At the end of its return stroke a piston, about 2 kg, lands on a fixed M14 stop screw and is then held against it by 1,400 N of air force. The piece wanted here passes that landing on to a rubber buffer inside the piston. The piston's pocket is 26 mm across and 75 deep from its front face, and the buffer, 25 mm across and 5 thick, lies at the bottom. A circlip holds the contents in: its inner face is 4.3 mm deep and it leaves about 20 mm free in the middle. When the piston is home, the screw's flat end, 12.4 mm across, stands 0.9 mm in front of the piston's face. It lands every four seconds, greased; 500 a year.

The piece fills the distance between screw and buffer, so it is a plain stepped pin, turned from 42CrMo4 bar. That steel is strong enough without further hardening: 1,400 N on the 10 mm flat of the nose is 18 MPa.

The body is 25.8 mm across, free to slide in the pocket. It is 65.3 mm long and ends on the buffer. A long body hardly tilts when the screw meets it slightly off centre.

The nose is 11 mm across, so it passes the circlip with room to spare and lands wholly on the screw's flat. It stands 0.9 mm out of the piston, so the screw touches the pin and nothing else. The shoulder stays 0.4 mm behind the circlip. The clip therefore only keeps the pin in, and the blow goes to the buffer.

The part in build123d (millimetres):

```python
"""Front indexing pin."""

from math import radians
from build123d import *

LEAD = 0.5  # chamfer at fits
SIDE = 270
HALF = SIDE / 2
STATIONS = 12
STEP = 360 / STATIONS
MODULE = 2.5
TEETH = 40
PITCH_R = MODULE * TEETH / 2
RACK_MID = 103
STROKE = radians(STEP) * PITCH_R
SOCKET_L = 75
SOCKET_GROOVE = (27.2, 3, 1.3)
INSERT_D, INSERT_Z = 25.8, SOCKET_GROOVE[1] + SOCKET_GROOVE[2]
RACK_FRONT = -RACK_MID - STROKE / 2
STOP_L = 19
STOP_PROUD = 1
STOP_Y = STOP_L - STOP_PROUD - HALF
PIN_NOSE_D = 11
PIN_NOSE_Z = STOP_Y - RACK_FRONT
BUFFER_T = 5
PIN_SHOULDER, PIN_END = INSERT_Z + 0.4, SOCKET_L - BUFFER_T  # the pin has end play behind its circlip


def turned(*profile):
    """A body of revolution about z from (radius, z) corners."""
    with BuildPart() as body:
        with BuildSketch(Plane.XZ):
            Polygon(*profile, align=None)
        revolve(axis=Axis.Z)
    return body.part


r, nose = INSERT_D / 2, PIN_NOSE_D / 2
with BuildPart() as pin:
    add(turned((0, PIN_NOSE_Z), (nose - LEAD, PIN_NOSE_Z), (nose, PIN_NOSE_Z + LEAD), (nose, PIN_SHOULDER), (r, PIN_SHOULDER),
               (r, PIN_END - LEAD), (r - LEAD, PIN_END), (0, PIN_END)))

result = pin.part
```
